Where a quadcopter's spine splits into two rotor arms, the motor wires split too, and a removable cover has to protect them. Heights count from the belly, places from the point where spine and arms meet; the arms leave at ±75° to the outward axis. The tray below ends at z = 12, level with the arm tubes' tops, while the 12 mm spine tube stands up to z = 14 and ends 5 mm past the centre. Three 2 mm wires for each arm arrive in a 10 mm wide channel, open at z = 25, and leave in channels 5.2 mm wide whose tops are at z = 19. M3 bolts with 7 mm washers pass at 18 mm back along the spine and at 20 and 36 mm along each arm, inside 4 mm sleeves that end at z = 24.9. Twenty covers are needed a year.

The cover follows the outline of the tray, 22 mm wide, and is a PETG print. Printed face down, it has the wires' way open upward and needs no support inside.

That way is 17.2 mm wide and 8 mm high. A 7 mm boss stands round each sleeve, which leaves 5.1 mm on either side: enough for three 2 mm wires in a bundle. The bosses reach down to the tubes and bear on them. The roof above is 5 mm thick.

The top face lies at z = 25, 0.1 mm above the sleeves. The washers nip the plastic by that much and then stop on brass, so the cover is held without carrying the bolts' full tension, and creep cannot slacken them. At the arms' ends the top slopes down by 4.6 mm toward the lower arms.

The part in build123d (millimetres):

```python
"""Fork cap."""

import math
from build123d import *

PLAY = 0.2
TUBE = 12
TUBE_Z = 8
SPINE_TUBE_L = 530
SPINE_W, SPINE_H, EDGE = 22, 25, 2.5
SPINE_WAY_W = 10
FORK_X, FORK_STEM, FORK_BRANCH, FORK_W, FORK_SLOPE = 260, 38, 56, SPINE_W, 4.6
FORK_THROAT_R, FORK_BACK_R = 16, 60
SPINE_BOLT, ARM_BOLTS = 18, (20, 36)  # from the fork's centre
FORK_WAY_W, FORK_WAY_Z, FORK_END_WALL, FORK_BOSS = 17.2, 20, 3, 7
SLEEVE_D = 4
ARM_SWEEP = 75
ARM_DROP = 2
ARM_H = 21
ARM_WAY_W = 5.2
SPINE_SEAT_END = SPINE_TUBE_L / 2 - FORK_X + 0.5
FORK_PART_Z = TUBE_Z - ARM_DROP + TUBE / 2
BASE = (Align.CENTER, Align.CENTER, Align.MIN)


def block(x0, x1, y0, y1, z0, z1):
    """A box between its bounds, for add()."""
    return Solid.make_box(x1 - x0, y1 - y0, z1 - z0, Plane((x0, y0, z0)))


def at_height(points, z):
    return [(x, y, z) for x, y in points]


def along_arm(distance, side, across=0.0):
    """A point of the fork's plan on the arm at that side; across counts toward the spine."""
    angle = math.radians(ARM_SWEEP)
    return (distance * math.cos(angle) - across * math.sin(angle), side * (distance * math.sin(angle) + across * math.cos(angle)))


FORK_BOLTS = [(-SPINE_BOLT, 0)] + [along_arm(s, side) for side in (-1, 1) for s in ARM_BOLTS]


def fork_plan(z, inset=0.0, short=0.0):
    """The fork's outline, with blended throats and back."""
    half, angle = FORK_W / 2 - inset, math.radians(ARM_SWEEP)
    throat = (-half * math.tan(angle / 2), half)
    upper = [along_arm(FORK_BRANCH - short, 1, -half), along_arm(FORK_BRANCH - short, 1, half), throat, (short - FORK_STEM, half)]
    with BuildSketch(Plane.XY.offset(z)) as plan:
        Polygon((half / math.sin(angle), 0), *upper, *[(x, -y) for x, y in reversed(upper)], align=None)
        fillet([v for v in plan.vertices() if abs(v.X - throat[0]) < 0.01], FORK_THROAT_R + inset)
        fillet([v for v in plan.vertices() if abs(v.Y) < 0.01], FORK_BACK_R + inset)
    return plan.sketch


def arm_strips(z, start, end, width):
    """A strip along each of the fork's two arms."""
    with BuildSketch(Plane.XY.offset(z)) as strips:
        for side in (-1, 1):
            with Locations(along_arm((start + end) / 2, side)):
                Rectangle(end - start, width, rotation=side * ARM_SWEEP)
    return strips.sketch


seat, way_h = TUBE + 2 * PLAY, FORK_WAY_Z - FORK_PART_Z
with BuildPart() as cap:
    extrude(fork_plan(FORK_PART_Z), SPINE_H - FORK_PART_Z)
    chamfer([e for e in cap.edges().group_by(Axis.Z)[-1] if e.center().X > 1 - FORK_STEM], EDGE)
    for side in (-1, 1):
        with BuildSketch(Plane.XZ.rotated((0, 0, side * ARM_SWEEP))):
            Polygon((FORK_BRANCH, SPINE_H - FORK_SLOPE), (FORK_BRANCH, SPINE_H), (FORK_BRANCH - FORK_SLOPE, SPINE_H), align=None)
        extrude(amount=FORK_W / 2, both=True, mode=Mode.SUBTRACT)
    extrude(fork_plan(FORK_PART_Z, (FORK_W - FORK_WAY_W) / 2, FORK_END_WALL), way_h, mode=Mode.SUBTRACT)
    extrude(arm_strips(FORK_PART_Z, FORK_BRANCH - 2 * FORK_END_WALL, FORK_BRANCH + 1, ARM_WAY_W + 1), ARM_H - ARM_DROP - FORK_PART_Z, mode=Mode.SUBTRACT)
    add(block(-FORK_STEM, 3 * FORK_END_WALL - FORK_STEM, -SPINE_WAY_W / 2, SPINE_WAY_W / 2, FORK_PART_Z, SPINE_H), mode=Mode.SUBTRACT)
    with Locations(*at_height(FORK_BOLTS + [(1, 0)], FORK_PART_Z)):
        Cylinder(FORK_BOSS / 2, way_h, align=BASE)
    add(block(-FORK_STEM, SPINE_SEAT_END, -seat / 2, seat / 2, FORK_PART_Z, TUBE_Z + TUBE / 2), mode=Mode.SUBTRACT)
    with Locations(*FORK_BOLTS):
        Hole(SLEEVE_D / 2 + PLAY)

result = cap.part
```
